Across the outer end of a robot's axle module runs a beam that ties two side plates to the posts carrying the bumper. The side plates are 20 mm thick and end in a vertical face, with an M10 thread at ±290 mm from the middle, 20 mm below their shoulder line. The posts' tops lie 40 mm below that line and reach out to ±410 mm; each has an upright M10 thread at ±355 mm, 20 mm out from the side plates' faces. The beam mustn't rise above the shoulder line. In the worst case the chassis pushes one bumper corner against a wall with 2.4 kN, and the bumper's overhang raises this to 4.1 kN at 355 mm on that side. It works in rain and road salt; make 120 a year.

Post tops and shoulder line leave exactly 40 mm of height, which is a stock size of square bar. I saw 6061-T6 bar, 40 × 40 mm, to 820 mm, so that it covers both posts to their outer edges.

Suppose the beam takes the whole corner push alone. 4.1 kN acts 65 mm outside the side plate's screw: 267 N m. The section there, less its 11 mm hole, has 7,730 mm³, so the stress is about 34 MPa.

The screws into the side plates run level through the beam at ±290 mm, and those into the posts run down through it at ±355 mm. The two directions lock the corner. A jig guides all the drilling.

The outer face has a routed recess, 440 × 20 mm and 12 mm deep, and a 9 mm hole near each end; the top has seven M6 threads. The beam is anodised with its threads masked.

The part in CadQuery (millimetres):

```python
"""End beam, from its own middle, which lies 20 mm below the shoulder line and 20 mm out from the side plates' faces; x points outward, y along the beam and z up."""

import cadquery as cq

MODULE_W = 600
PLATE_T = 20
MODULE_Y = MODULE_W / 2
BEAM, BEAM_L, BEAM_RECESS, BEAM_TAPS, BEAM_END_HOLE = 40, 820, (440, 20, 12), (-395, -310, -160, 0, 160, 310, 395), 390
STANDOFF_Y = 355
BOTH = (-1, 1)
PITCH = {3: 0.5, 4: 0.7, 5: 0.8, 6: 1, 8: 1.25, 10: 1.5, 12: 1.75}
CLEAR = {3: 3.4, 4: 4.5, 5: 5.5, 6: 6.6, 8: 9, 10: 11}
TAP_DRILL = {3: 2.5, 4: 3.3, 5: 4.2, 6: 5, 8: 6.8, 10: 8.5}


def tapped(size, length):
    """A thread of that length, drilled three pitches deeper."""
    d, depth = TAP_DRILL[size], length + 3 * PITCH[size]
    return (
        cq.Workplane("XZ")
        .polyline([(0, 0), (size / 2, 0), (size / 2, -length), (d / 2, -length), (d / 2, -depth), (0, -depth - 0.3 * d)])
        .close()
        .revolve(360, (0, 0, 0), (0, 1, 0))
    )


def beam_recess():
    length, width, depth = BEAM_RECESS
    return (
        cq.Workplane("XY")
        .box(depth, length, width)
        .edges("|X")
        .fillet(5)
        .translate((BEAM / 2 - depth / 2, 0, 0))
    )


outer_face = cq.Workplane("YZ", origin=(BEAM / 2, 0, 0))
top_face = cq.Workplane("XY", origin=(0, 0, BEAM / 2))

part = (
    cq.Workplane("XY")
    .box(BEAM, BEAM_L, BEAM)
    .cut(beam_recess())
    .copyWorkplane(outer_face)
    .pushPoints([(s * (MODULE_Y - PLATE_T / 2), 0) for s in BOTH])
    .hole(CLEAR[10])
    .copyWorkplane(outer_face)
    .pushPoints([(s * BEAM_END_HOLE, 0) for s in BOTH])
    .hole(CLEAR[8])
    .copyWorkplane(top_face)
    .pushPoints([(0, s * STANDOFF_Y) for s in BOTH])
    .hole(CLEAR[10])
)

tap = tapped(6, 9)
for y in BEAM_TAPS:
    part = part.cut(tap.translate((0, y, BEAM / 2)))

result = part
```
